- Purpose: close the underside of a small servo, support its circuit board and clamp the cable grommet.
- Datum: centre of the base, z = 0 at the lowest face, y toward the cable.
- Case above: outline 40.9 x 20.3 mm at z = 6.5. Its lip, 0.65 mm inside that outline, reaches down to z = 6.0.
- Screws: 1.6 x 14 with heads 3.04 mm wide and 1.33 mm high, into the case at x = ±7.9, y = ±18.2. Their tips must reach z = 15. Heads may not stand below the base.
- Board: 17.4 mm wide, from y = -18.6 to 17.8, with its corners cut away beyond x = ±5.7, y = ±16 to clear the screw columns; underside at z = 3.2, parts on both faces. The motor soldered to it fixes its height at the -y end.
- Grommet: in the +y wall, in an opening 5.8 mm wide from z = 3.8 up to the case at z = 6.6.
- Dry, dusty rooms; no load beyond the screws and a 10 N cable tug.
- Yearly need: 200,000.

A shallow ABS tray does all of this in one moulding, with a 1.1 mm floor and walls.

The four lower corners are stepped up by 1.4 mm, so the 1.33 mm screw heads stay above the base. With the heads there, the screw tips end at z = 15.4. The floor rises with each step and keeps its thickness.

Ledges for the board stand at y = ±12.5. Those at the cable end touch it at z = 3.2. Those under the motor stop 0.2 mm lower and only catch the board, because the motor already sets its height and a second support would bend it.

A rebate 0.5 mm deep takes the case's lip and makes a stepped path against dust. The grommet's notch is open at the rim, so the mould's core forms it without a slide and the cover slips over the grommet during assembly.

The model, in CadQuery:

```python
"""Bottom cover."""

import math
import cadquery as cq

CASE_L = 41.3
CASE_W = 20.7
CORNER_R, EDGE_R = 2, 0.3
DRAFT, STEP_DRAFT = 0.5, 3  # the case is widest at the upper seam
UPPER_SEAM, LOWER_SEAM = 28.7, 6.5
REVEAL = 0.1  # the seams stay open so far: the parts seat on their lips
WALL = 1.1
FLOOR = 1.1
SKIRT = 0.5
LIP_H = 0.5
LOWER_SEAT = LOWER_SEAM - LIP_H
DECK_UNDER = 21
NOTCH_X, NOTCH_Y, NOTCH_H, NOTCH_R = 5, 15.3, 1.4, 2  # the four lower corners make room for screw heads
SCREW_X, SCREW_Y = 7.9, 18.2
SCREW_CLEAR = 1.75
COLUMN_R = 1.9
CORNERS = [(sx * SCREW_X, sy * SCREW_Y) for sy in (1, -1) for sx in (-1, 1)]
MOTOR_L = 17
BOARD_T = 0.8
BOARD_TOP = DECK_UNDER - MOTOR_L
BOARD_Z = BOARD_TOP - BOARD_T
LEDGE_Y, LEDGE_X, LEDGE_T, BOARD_PLAY = 12.5, 7.9, 1, 0.2
GROMMET_Z = 5.2
GROMMET_NECK_W = 5.8
GROMMET_NECK_H = 2 * (LOWER_SEAM + REVEAL - GROMMET_Z)


def level(z):
    return cq.Workplane("XY", origin=(0, 0, z))


def lean(z):
    """How far the draft has taken the case's wall in at this height."""
    return abs(z - UPPER_SEAM) * math.tan(math.radians(DRAFT))


def case_plan(z, inset=0):
    """The case's outline at a height, or so far inside it."""
    step = lean(z) + inset
    return (
        cq.Sketch()
        .rect(CASE_W - 2 * step, CASE_L - 2 * step)
        .vertices()
        .fillet(CORNER_R - step)
    )


def corner_plan(x, y, r):
    """Four rounded blocks that reach outward from x and y at the case's corners."""
    side = 10
    return (
        cq.Sketch()
        .rarray(2 * x + side, 2 * y + side, 2, 2)
        .rect(side, side)
        .reset()
        .vertices()
        .fillet(r)
    )


def notch_plan(grow=0):
    """The four corner notches of the base."""
    return corner_plan(NOTCH_X - grow, NOTCH_Y - grow, NOTCH_R + grow)


def bottom_room():
    """The room under the board, around the screw columns, the corner steps and the board's ledges."""
    depth = LOWER_SEAT - FLOOR
    room = level(LOWER_SEAT).placeSketch(case_plan(LOWER_SEAM, WALL)).extrude(-depth, taper=DRAFT)
    # the columns are thickest at the floor
    foot_r = COLUMN_R + depth * math.tan(math.radians(DRAFT))
    columns = corner_plan(SCREW_X - foot_r, SCREW_Y - foot_r, foot_r)
    room = room.cut(level(FLOOR).placeSketch(columns).extrude(depth, taper=DRAFT))
    room = room.cut(level(FLOOR).placeSketch(notch_plan(FLOOR)).extrude(NOTCH_H, taper=STEP_DRAFT))
    # under the motor the ledges only catch the board, since the motor's length sets its height there
    for y, top in ((LEDGE_Y, BOARD_Z), (-LEDGE_Y, BOARD_Z - BOARD_PLAY)):
        ledges = (
            cq.Workplane("XY", origin=(0, y, FLOOR))
            .rarray(2 * (LEDGE_X + LEDGE_T), 1, 2, 1)
            .rect(2 * LEDGE_T, LEDGE_T)
            .extrude(top - FLOOR, taper=DRAFT)
        )
        room = room.cut(ledges)
    return room


cover = (
    level(LOWER_SEAM)
    .placeSketch(case_plan(LOWER_SEAM))
    .extrude(-LOWER_SEAM, taper=DRAFT)
    .faces("<Z")
    .edges()
    .fillet(EDGE_R)
)
cover = cover.cut(level(0).placeSketch(notch_plan()).extrude(NOTCH_H, taper=STEP_DRAFT))

# rebate for the lip, the room and the screw holes
cover = cover.cut(level(LOWER_SEAT).placeSketch(case_plan(LOWER_SEAM, SKIRT)).extrude(LIP_H))
cover = cover.cut(bottom_room())
hole_depth = LOWER_SEAT - NOTCH_H
hole_draft = DRAFT + 0.1
screw_holes = (
    level(LOWER_SEAT)
    .pushPoints(CORNERS)
    .circle(SCREW_CLEAR / 2 + hole_depth * math.tan(math.radians(hole_draft)))
    .extrude(-hole_depth, taper=hole_draft)
)
cover = cover.cut(screw_holes)

# notch for the grommet
grommet_neck = (
    cq.Workplane("XZ", origin=(0, CASE_L / 2, GROMMET_Z + GROMMET_NECK_H / 2))
    .rect(GROMMET_NECK_W, 2 * GROMMET_NECK_H)
    .extrude(2 * WALL)
    .edges("|Y")
    .fillet(EDGE_R)
)
cover = cover.cut(grommet_neck)

result = cover
```
